- Keeps splashed water and oil out of a greased spring housing; there is no pressure inside.
- Datum: housing axis.
- It lies between two zinc flanges of radius 30 mm. When they are bolted up, the gap is 0.4 mm.
- Between the screws, except at 180°, each flange has a groove from radius 26.4 to 28.4, so the gasket bears on the lands on either side.
- Inside: a round recess of radius 24.9 must stay clear for the cover's spigot.
- Four solid spacers, 4.6 mm across, stand at radius 30, at 45° and every 90°.
- At 180° a boss, 7.4 mm wide, dips through the gap from radius 27.8 outwards.
- −20 to +80 °C, mineral grease. It is renewed when the housing is opened.
- 5,000 a year, plus spares.

Oil, grease and a flat joint point to nitrile sheet, cut on a steel-rule die. That tool is cheap enough for a part renewed at service.

The sheet is 0.5 mm thick. The 0.4 mm gap then squeezes it by 20%, enough to seal on the narrow lands without a high bolt load.

The ring runs from radius 24.9 to 29.9, so it covers both lands and stays just inside the flange's edge. Round bites of 4.8 mm clear the four spacers by 0.1 mm all round. They also stop the ring from turning while the cover is lowered.

At 180° a notch 8 mm wide clears the boss. It begins at radius 27.5 and leaves 2.6 mm of rubber on the inner side, so the seal stays unbroken there.

The model, in build123d:

```python
"""Gasket."""

import math
from build123d import *

BLEND = 0.5
LEAD_IN = 0.3
FLANGE_R = 30.0
LUGS = 4
GASKET_T = 0.5
SPACER_R = 2.3
REGISTER_R = 24.9
ANCHOR_BOSS_R = 3.7
ANCHOR_DIP_X = 27.8


def sin(degrees):
    return math.sin(math.radians(degrees))


def cos(degrees):
    return math.cos(math.radians(degrees))


def polar(radius, angle):
    return (radius * cos(angle), radius * sin(angle))


LUG_ANGLES = [360 / LUGS * (k + 0.5) for k in range(LUGS)]
RIM_SCREWS = [polar(FLANGE_R, angle) for angle in LUG_ANGLES]


def discs(points, radius):
    with BuildSketch() as sketch:
        with Locations([Location((x, y), math.degrees(math.atan2(-y, -x))) for x, y in points]):
            Circle(radius)
    return sketch.sketch


def gasket_outline():
    with BuildSketch() as gasket:
        Circle(FLANGE_R - 0.1)
        Circle(REGISTER_R, mode=Mode.SUBTRACT)
        add(discs(RIM_SCREWS, SPACER_R + 0.1), mode=Mode.SUBTRACT)
        with Locations((LEAD_IN - ANCHOR_DIP_X, 0)):
            RectangleRounded(2 * ANCHOR_BOSS_R, 2 * (ANCHOR_BOSS_R + LEAD_IN), BLEND, align=(Align.MAX, Align.CENTER), mode=Mode.SUBTRACT)
    return gasket.sketch


with BuildPart() as gasket:
    extrude(gasket_outline(), GASKET_T)

result = gasket.part
```
